Guard rails of 16 × 2.5 mm steel tube end at a robot's aluminium deck and at the sides of its deck box, and each of the four ends needs a foot, 100 a year in all. On the deck the tube lies parallel to the surface with its underside 6 mm above it; at the box it arrives square to the wall and stops 6 mm short. In both cases two M6 screws, 40 mm apart, sit one on each side of the tube's axis, with heads up to 11.5 mm across. The worst load is taken as the robot's rated thrust, 740 N. A push from the side presses it in along the tube. But the tube's ends run across the robot, so when the rail's outer run catches on a post, the thrust bends them: the lever is 147 mm to the foot at the box and 158 mm to the edge of the foot on the deck. Each rail is also bolted to the robot at its nose or tail. Rain and mud are normal.

Both kinds of end leave the same 6 mm gap, so one flat plate can serve all four. I cut it from 6 mm S355, the thickness that fills the gap, and weld it to the tube; steel on steel makes that a plain MIG weld.

The plate is 60 × 30 mm. Its two 6.6 mm holes lie 40 mm apart, which leaves about 6 mm between a screw's head and the tube for the weld. Beyond each hole 6.7 mm of metal remains to the end. The 30 mm width gives a tube that lies across the plate a weld of that length on each side, and a tube that stands on it a full ring.

Pressed in endwise, 740 N on the tube's 106 mm² is only 7 MPa, and the plate spreads it over the thin aluminium behind. The corners are rounded to 6 mm.

A catch on a post is far harder. If one foot took it all, the moment would be 740 × 147 = 109 N m at the box and 740 × 158 = 117 N m on the deck. With the tube's section modulus of 312 mm³ that is 348 and 374 MPa, about the 355 MPa at which S355 yields. The bolts at nose and tail take a share, but a hard knock can still bend the tube beside its foot.

The plate holds. At the box it pulls on one screw and bears on its far end, 50 mm away, with 2.2 kN; 22 mm from that end, at the tube's side, this gives 266 MPa. On the deck the two screws take the moment in shear, about 3.2 kN each, which M6 carries. What the box's 3 mm wall stands is still open: before the batch is made, push the first rail with 740 N at its outer run, and stiffen the wall inside if it stays dented.

The part in build123d (millimetres):

```python
"""Rail tab."""

from math import cos, radians, sin
from build123d import *

CLEAR = {3: 3.2, 4: 4.5, 5: 5.5, 6: 6.6, 8: 9, 10: 11}  # clearance holes
DECK_Z = 331
RAIL_D = 16
RAIL_Z = 345
TAB_T = RAIL_Z - RAIL_D / 2 - DECK_Z
TAB_PITCH = 40


def polar(r, angle, centre=(0, 0)):
    return centre[0] + r * cos(radians(angle)), centre[1] + r * sin(radians(angle))


def ring_of(count, diameter, start=0):
    return [polar(diameter / 2, start + 360 * k / count) for k in range(count)]


def holes(diameter, points):
    """Round holes in the open sketch."""
    with Locations(*points):
        Circle(diameter / 2, mode=Mode.SUBTRACT)


with BuildPart() as tab:
    with BuildSketch():
        RectangleRounded(TAB_PITCH + 20, 30, 6)
        holes(CLEAR[6], ring_of(2, TAB_PITCH))
    extrude(amount=TAB_T)

result = tab.part
```
